- The left half of a drone's nose shell. It covers a radio aerial that must radiate freely all round.
- Datum: the side corner's height in the rear seam, on the centre plane. The seam's plane leans forward by 3.5° at the top.
- At the seam it continues a pod of 138 mm half width, 77 mm above and 159 mm below datum, with a sharp side corner.
- It is glued to the right half on the centre plane. Inside, both halves lap 10 mm on 0.8 mm strips along the top and the keel.
- It slides 16 mm over a fixed ring. M3 button screws enter 8 mm ahead of the seam, at (side, height) 96, +45; 118, -65; 45, -147.
- Inside: a tray 150 mm wide, 64 mm below datum, reaching 700 mm ahead; an aerial 380 mm ahead, 22 mm thick, its top 56 mm above.
- A 4 mm airspeed probe ends flush at the tip, 8 mm left and 101 mm below datum.
- 29 m/s, rain, 70 °C in the sun.
- 30 a year.

The shell must pass radio waves, which rules out carbon and metal. ASA does so and stands sunlight. A shell a metre long suits thermoforming: one simple tool, and a thin wall.

The nose is parted on its centre plane. Parted along the side corner instead, the seam would have to follow that corner as it sweeps down to the tip. Here the edge is flat, the corner is the deepest part of the draw, and nothing locks the shell on its tool.

The wall is 1.6 mm, and 1.4 mm at the tip, where the sheet stretches most. The length is 1,015 mm, which lets the section close gently ahead of the tray.

Three 3.4 mm holes take the screws. A 4.2 mm hole at the tip passes the probe; it lies 8 mm off the centre plane, so it is whole in this half and does not cut the seam.

The part in build123d (millimetres):

```python
"""Left radome half.

The solid's origin is the datum: x runs to the left, y aft and square to the seam, z up in the seam's plane, so z leans forward by 3.5 degrees.
POD and PITOT_AT are in the drone's level coordinates, where the datum is y = -730, z = -71.
"""

import math
from functools import cache
from build123d import *

BOND = 0.09  # half a bond line: each half stops this far short of its parting
PLAY = 0.2  # on the diameter of a bonded seat
CLEAR = {3: 3.4, 4: 4.5, 5: 5.5, 6: 6.6}  # clearance holes, ISO 273 medium
POD = [(-1745, 0, -177, -177, -177, 0.5), (-1700, 43, -174, -99, -195, 0.5), (-1600, 96, -165, -22, -217, 0.5), (-1450, 131, -141, 46, -228, 0.5),
       (-1300, 143, -116, 77, -230, 0.5), (-1150, 148, -98, 74, -230, 0.55), (-1000, 148, -86, 47, -230, 0.7), (-860, 144, -78, 15, -230, 0.9),
       (-730, 138, -71, 6, -230, 1), (-400, 134, -51, 21, -230, 1), (-45, 134, -29, 30, -230, 1), (190, 133, -25, 34, -228, 0.9),
       (335, 123, -22, 32, -198, 0.6), (500, 84, -20, 27, -126, 0.3), (600, 54, -20, 23, -79, 0.05), (665, 41, -20, 21, -61, 0)]
NOSE_Y = POD[0][0]
RADOME_Y = POD[8][0]
SADDLE_Y = POD[10][0]
RAKE = math.degrees(math.atan2(POD[10][2] - POD[8][2], SADDLE_Y - RADOME_Y))  # of the straight part of the chine
POD_SKIN, RADOME_TIP = 1.6, 1.4
LIP = 16
RADOME_SCREWS = [(1, 3), (-1, 2), (-1, 6)]
PITOT, PITOT_AT = (2, 4, 30), (8, NOSE_Y + 2, -172)  # flush in the radome's tip: bore, outside, length; its mouth
FAR = 5000


def between(a, b, t):
    return a + (b - a) * t


def faired(xs, ys, x):
    """The value at x on a smooth curve through the points that never overshoots them."""
    rates = [(ys[k + 1] - ys[k]) / (xs[k + 1] - xs[k]) for k in range(len(xs) - 1)]
    slopes = [rates[0], *(2 * p * q / (p + q) if p * q > 0 else 0 for p, q in zip(rates, rates[1:])), rates[-1]]
    if not xs[0] < x < xs[-1]:
        k = 0 if x <= xs[0] else -1
        return ys[k] + slopes[k] * (x - xs[k])
    k = max(i for i in range(len(rates)) if xs[i] <= x)
    h = xs[k + 1] - xs[k]
    t = (x - xs[k]) / h
    return (1 + 2 * t) * (1 - t) ** 2 * ys[k] + t * (1 - t) ** 2 * h * slopes[k] + t * t * (3 - 2 * t) * ys[k + 1] + t * t * (t - 1) * h * slopes[k + 1]


def outline(*runs):
    """A face bounded by runs of points: one point is a corner, three an arc, more a spline; straight lines join the runs."""
    runs = [[Vector(p) for p in run] for run in runs]
    edges = []
    for run, following in zip(runs, runs[1:] + runs[:1]):
        if len(run) == 3:
            edges.append(Edge.make_three_point_arc(*run))
        elif len(run) > 3:
            edges.append(Edge.make_spline(run, parameters=list(range(len(run)))))
        if (following[0] - run[-1]).length > 1e-6:
            edges.append(Edge.make_line(run[-1], following[0]))
    return Face(Wire(edges))


def lofted(faces, ruled=False):
    return Solid.make_loft([f.outer_wire() for f in faces], ruled)


def slab(x=(-FAR, FAR), y=(-FAR, FAR), z=(-FAR, FAR)):
    x, y, z = sorted(x), sorted(y), sorted(z)
    return Solid.make_box(x[1] - x[0], y[1] - y[0], z[1] - z[0], Plane((x[0], y[0], z[0])))


def pointing(at, way):
    """The place of a screw or pin whose own z points that way."""
    return Plane(at, z_dir=way).location


def opposite(place, flipped):
    """The mirror place across the centre plane, for a piece that is symmetric along its own axis `flipped`."""
    p, across = Plane(place), lambda v: Vector(-v.X, v.Y, v.Z)
    return Plane(across(p.origin), across(p.x_dir) * (-1 if flipped == "x" else 1), across(p.z_dir) * (-1 if flipped == "z" else 1)).location


def pair(place, flipped):
    return [place, opposite(place, flipped)]


def mirrored(left):
    with BuildPart() as right:
        mirror(left, Plane.YZ)
    return right.part


def pod_row(y):
    """Half width, chine, top, bottom and sharpness at y; faired over the root of the distance, which rounds the nose."""
    steps = [math.sqrt(row[0] - NOSE_Y) for row in POD]
    row = [faired(steps, [r[k] for r in POD], math.sqrt(max(y - NOSE_Y, 0))) for k in range(1, 6)]
    if RADOME_Y <= y <= SADDLE_Y:
        row[1] = POD[8][2] + (y - RADOME_Y) * math.tan(math.radians(RAKE))
    return row


def pod_point(y, t, side, inset=0.0, closed=False):
    """t runs from the chine (0) to the top or bottom (1); closed keeps both halves of an inset section equally wide."""
    row, ahead = pod_row(y), pod_row(y + 0.05)
    rate = [(b - a) / 0.05 for a, b in zip(row, ahead)]
    sharp = {1: row[4], -1: 0.6 * row[4]}
    lean = {s: 0.2 * sharp[s] * row[0] / ((0.552 + 0.07 * sharp[s]) * abs(row[2 if s > 0 else 3] - row[1])) for s in (1, -1)}
    width = row[0] - inset * max(math.hypot(1, lean[s], rate[0] + s * lean[s] * rate[1]) for s in ((1, -1) if closed else (side,)))
    k, end = sharp[side], 2 if side > 0 else 3
    crown = row[end] - side * inset * math.hypot(1, rate[end])
    across = (1 - t) ** 3 + 3 * t * (1 - t) ** 2 * (1 - 0.2 * k) + 3 * t * t * (1 - t) * (0.552 - 0.17 * k)
    up = 3 * t * (1 - t) ** 2 * (0.552 + 0.07 * k) + 3 * t * t * (1 - t) + t ** 3
    return Vector(width * across, y, between(row[1] + side * BOND * (not closed), crown, up))


def pod_quarter(y, side, inset=0.0, rake=0.0, closed=False):
    """Nine points from the left chine to the centre line, in a plane through the chine at y whose top leans forward by rake."""
    points, lean, chine = [], math.tan(math.radians(rake)), pod_row(y)[1]
    for k in range(9):
        p = pod_point(y, k / 8, side, inset, closed)
        for _ in range(3 if rake else 0):
            p = pod_point(y - (p.Z - chine) * lean, k / 8, side, inset, closed)
        points.append(Vector(p.X, y - (p.Z - chine) * lean, p.Z))
    return points


def radome_stations(inside=False):
    """From the blunted tip to just past the seam; those of the inside stand one wall further back."""
    length = RADOME_Y - NOSE_Y
    roots = [between(0.8, math.sqrt(length), k / 44) for k in range(46)]
    return [(NOSE_Y + u * u + RADOME_TIP * inside, RAKE * (u * u / length) ** 2) for u in roots]


def radome_side(y, rake, inset):
    """The left half of a nose section, from the top over the chine to the keel."""
    upper, lower = ([Vector(p.X if inset else max(p.X, BOND), p.Y, p.Z) for p in pod_quarter(y, side, inset, rake, True)] for side in (1, -1))
    return upper[::-1], lower


def radome_room(reach, flare=0.0):
    """The inside of that half, run on past the centre plane by reach, and widening there by flare."""
    sections = []
    for y, rake in radome_stations(True):
        upper, lower = radome_side(y, rake, between(RADOME_TIP, POD_SKIN, min((y - NOSE_Y) / 100, 1)))
        wider = (upper[0] - lower[-1]).normalized() * flare
        sections.append(outline(upper, lower, [lower[-1] - Vector(reach, 0, 0) - wider], [upper[0] - Vector(reach, 0, 0) + wider]))
    dome = Pos(0, NOSE_Y + RADOME_TIP + 0.9 - 150, POD[0][2] + 4) * Solid.make_sphere(150)
    return POD_FRAME.inverse() * lofted(sections).cut(dome)


POD_FRAME = Pos(0, RADOME_Y, POD[8][2]) * Rot(RAKE, 0, 0)  # the solid's own axes, in the drone's coordinates: y along the straight chine behind the seam


def radome_screws():
    """Where the radome's screws meet its outer face, with z outward."""
    places = []
    for side, k in RADOME_SCREWS:
        here, behind = (pod_quarter(RADOME_Y - LIP / 2 + step, side, 0, RAKE, True) for step in (0, 1))
        normal = (behind[k] - here[k]).cross(here[k + 1] - here[k - 1]) * side
        places += pair(pointing(here[k], normal), "y")
    return places


@cache
def radome_shell():
    with BuildPart() as radome:
        loft([POD_FRAME.inverse() * outline(*radome_side(y, rake, 0)) for y, rake in radome_stations()])
        add(radome_room(3), mode=Mode.SUBTRACT)
        add(slab(y=(-BOND, FAR)), mode=Mode.SUBTRACT)
        with Locations(*[POD_FRAME.inverse() * place for place in radome_screws()[::2]]):
            Cylinder(CLEAR[3] / 2, 10, mode=Mode.SUBTRACT)
    return radome.part


def make_radome(hand=1):
    """Half of the nose, parted on the centre plane so that the chine can sweep freely."""
    shell = radome_shell()
    if hand < 0:
        return mirrored(shell)
    with BuildPart() as radome:
        add(shell)
        with Locations(POD_FRAME.inverse() * pointing(PITOT_AT, (0, 1, 0))):
            Cylinder((PITOT[1] + PLAY) / 2, 10, mode=Mode.SUBTRACT)  # for the airspeed probe
    return radome.part


result = make_radome(1)
```
